A 36 kg robot hangs in a table by this plate, which closes the top of its frame and carries 3.6 kg at 356 mm reach. From the axis of the 168 mm column that slides through it, with z up from the plate's underside, it meets: M8 table screws at (±117, ±117); brackets below with M5 at (±71, ±121.5) and 5 mm dowels at (±71, ±112); a spine 108 wide with M6 threads at (±15, 107) and (±42, 103) and 5 mm dowels 8.5 high at (±28, 104); two posts with M6 threads at (±36, -100); a sheet shell of 122.65 inner radius ending at z = -0.4; and a 10 x 19 x 5 bearing at (100, 0), lower face at z = 1, on a screw that grows with heat and ends at z = 7. The arm sweeps at least 47 mm above the underside; 300 are needed a year.

One plate has to hang the robot and line up column, spine, shell and screw. I mill it from 6061 plate, 255 mm square and 22.5 thick, and anodise it. Everything that locates is cut from the underside in one holding, so the positions agree.

The column's hole is 170 mm, which leaves a 1 mm gap all round. One spine dowel sits in a reamed hole and the other in a slot along x, so the pair cannot bind. A lip 3 mm deep and 122.6 in radius centres the shell, and is left out where the spine stands.

The bearing's seat is 7.5 deep, so its outer ring can slide 1.5 mm as the screw grows. The frame screws' heads sink 7 mm and leave 15.5 mm under them. The M8 threads go right through. Pockets 16 deep take weight out of the corners outside the shell; they leave a 6.5 mm floor, a 4.5 mm rim and solid metal round the threads.

The part in CadQuery (millimetres):

```python
"""Top flange."""

import math
import cadquery as cq

BODY_R, SHELL_T = 247.7 / 2, 1.2
FLANGE_W = 255
FLANGE_T = 22.5
FLANGE_RIM, FLANGE_RELIEF, FLANGE_HOLE, FLANGE_CORNER = 4.5, 16, 117, 21
FLANGE_BOSS_X, FLANGE_BOSS_W, FLANGE_BOSS_Y = 70, 21, (121.5, 112)
LIP_H, LIP_R = 3, 118  # the flange's lip inside the shell
COLUMN_R = 84
EDGE, CORNER_BREAK, POCKET_CORNER = 0.4, 0.5, 3.2
SHELL_IN = BODY_R - SHELL_T
SEAT_R = SHELL_IN - 0.05
SHELL_LEAD_IN = 0.8
SCREW_END_ROOM = (15, 3)
SPINE_W = 108
SPINE_BOLTS = [(x, y) for s in (-1, 1) for x, y in ((15 * s, 107), (42 * s, 103))]
SPINE_DOWELS = [(-28, 104), (28, 104)]  # in base and flange the left one stands in a slot, the right one in a reamed hole
SPINE_DOWEL_D, SPINE_DOWEL_DEPTH = 5, 9
POSTS = [(-36, -100), (36, -100)]
SCREW_AT = (100, 0)
TOP_BEARING = (10, 19, 5)
SLIP = 0.03
SLOT_PLAY = 0.02
SLOT_TRAVEL = 0.6
THREAD_PITCH = {2: 0.4, 2.5: 0.45, 2.845: 0.635, 3: 0.5, 4: 0.7, 5: 0.8, 6: 1, 8: 1.25}
CLEARANCE = {2: 2.4, 2.5: 2.9, 3: 3.4, 4: 4.5, 5: 5.5, 6: 6.6, 8: 9}
COUNTERBORE = {2.5: 5.3, 3: 6, 4: 8, 5: 9.5, 6: 11}
DRILL_POINT = 140


def corners_of(x, y):
    return [(i * x, j * y) for i, j in ((1, 1), (-1, 1), (-1, -1), (1, -1))]


def spun(outline, points):
    """The solids that an outline of (radius, z) sweeps about Z, one at each of the points."""
    solid = cq.Workplane("XZ").polyline(outline).close().revolve(360, (0, 0, 0), (0, 1, 0)).val()
    return cq.Workplane("XY").pushPoints(points).eachpoint(lambda at: solid.moved(at))


def drill_tip(r, depth):
    """The end of a blind hole that is drilled from the underside."""
    return [(r, depth), (0, depth + r / math.tan(math.radians(DRILL_POINT / 2)))]


def tapped(points, m, depth):
    pitch = THREAD_PITCH[m]
    r = round((m - pitch) * 20) / 20 / 2
    return spun([(0, 0), (m / 2, 0), (m / 2, depth), (r, depth), *drill_tip(r, depth + 3 * pitch)], points)


def reamed(points, d, depth):
    return spun([(0, 0), (d / 2, 0), *drill_tip(d / 2, depth)], points)


TOP_BEARING_UP, TOP_FLOAT, TOP_SEAT = 1, 1.5, TOP_BEARING[1] + SLIP  # the outer ring slides in its seat as the screw grows
TOP_BEARING_DEPTH = TOP_BEARING_UP + TOP_BEARING[2] + TOP_FLOAT
TABLE_BOLTS, TABLE_THREAD = corners_of(FLANGE_HOLE, FLANGE_HOLE), 8

inside = FLANGE_W - 2 * FLANGE_RIM
corner_bosses = (
    cq.Workplane("XY")
    .pushPoints(corners_of(FLANGE_W / 2, FLANGE_W / 2))
    .rect(2 * FLANGE_CORNER, 2 * FLANGE_CORNER - 6)
    .extrude(FLANGE_RELIEF)
    .edges("|Z")
    .fillet(9)
)
bracket_bosses = (
    cq.Workplane("XY")
    .pushPoints([(-FLANGE_BOSS_X, 0), (FLANGE_BOSS_X, 0)])
    .rect(FLANGE_BOSS_W, FLANGE_W)
    .extrude(FLANGE_RELIEF)
)
relief = (
    cq.Workplane("XY")
    .rect(inside, inside)
    .extrude(FLANGE_RELIEF)
    .cut(cq.Workplane("XY").circle(BODY_R).extrude(FLANGE_RELIEF))
    .cut(corner_bosses)
    .cut(bracket_bosses)
    .cut(cq.Workplane("XY").rect(FLANGE_W, 50).extrude(FLANGE_RELIEF))
    .cut(cq.Workplane("XY").rect(50, FLANGE_W).extrude(FLANGE_RELIEF))
)
# what a cutter of that radius reaches of the relief
pockets = (
    relief.faces("<Z")
    .wires()
    .toPending()
    .offset2D(-POCKET_CORNER)
    .offset2D(POCKET_CORNER)
    .extrude(FLANGE_RELIEF, combine=False)
)

flange = (
    cq.Workplane("XY")
    .rect(FLANGE_W, FLANGE_W)
    .extrude(FLANGE_T)
    .edges("|Z")
    .fillet(CORNER_BREAK)
    .cut(cq.Workplane("XY").circle(COLUMN_R + 1).extrude(FLANGE_T))
    .cut(pockets)
    .edges("<Z or >Z")
    .chamfer(EDGE)
)

# centres the shell
lip = (
    cq.Workplane("XY")
    .circle(SEAT_R)
    .circle(LIP_R)
    .extrude(-LIP_H)
    .cut(cq.Workplane("XY").center(0, FLANGE_W / 2).rect(SPINE_W + 2, FLANGE_W).extrude(-LIP_H))
)
flange = flange.union(lip).edges("<Z").chamfer(SHELL_LEAD_IN)

# a slot for the dowel that clocks the piece
spine_slot = (
    cq.Workplane("XY")
    .pushPoints(SPINE_DOWELS[:1])
    .slot2D(SLOT_TRAVEL + SPINE_DOWEL_D + SLOT_PLAY, SPINE_DOWEL_D + SLOT_PLAY)
    .extrude(SPINE_DOWEL_DEPTH)
)

# the ball screw's top bearing
end_r, end_z = SCREW_END_ROOM[0] / 2, TOP_BEARING_DEPTH + SCREW_END_ROOM[1]
bearing_seat = spun(
    [
        (0, 0),
        (TOP_SEAT / 2 + 0.5, 0),
        (TOP_SEAT / 2, 0.5),
        (TOP_SEAT / 2, TOP_BEARING_DEPTH),
        (end_r, TOP_BEARING_DEPTH),
        (end_r, end_z),
        (0, end_z),
    ],
    [SCREW_AT],
)

table_r = TABLE_THREAD / 2
table_screws = spun(
    [
        (0, 0),
        (table_r + EDGE, 0),
        (table_r, EDGE),
        (table_r, FLANGE_T - EDGE),
        (table_r + EDGE, FLANGE_T),
        (0, FLANGE_T),
    ],
    TABLE_BOLTS,
)

frame_r, head_r, head_z = CLEARANCE[6] / 2, COUNTERBORE[6] / 2, FLANGE_T - 7
frame_screws = spun(
    [
        (0, 0),
        (frame_r, 0),
        (frame_r, head_z),
        (head_r, head_z),
        (head_r, FLANGE_T - EDGE),
        (head_r + EDGE, FLANGE_T),
        (0, FLANGE_T),
    ],
    SPINE_BOLTS + POSTS,
)

bracket_screws = tapped(corners_of(FLANGE_BOSS_X + 1, FLANGE_BOSS_Y[0]), 5, 10)
bracket_dowels = reamed(corners_of(FLANGE_BOSS_X + 1, FLANGE_BOSS_Y[1]), 5, 10)
spine_dowel = reamed(SPINE_DOWELS[1:], SPINE_DOWEL_D, SPINE_DOWEL_DEPTH)

result = (
    flange.cut(spine_slot)
    .cut(bearing_seat)
    .cut(table_screws)
    .cut(bracket_screws)
    .cut(bracket_dowels)
    .cut(frame_screws)
    .cut(spine_dowel)
)
```
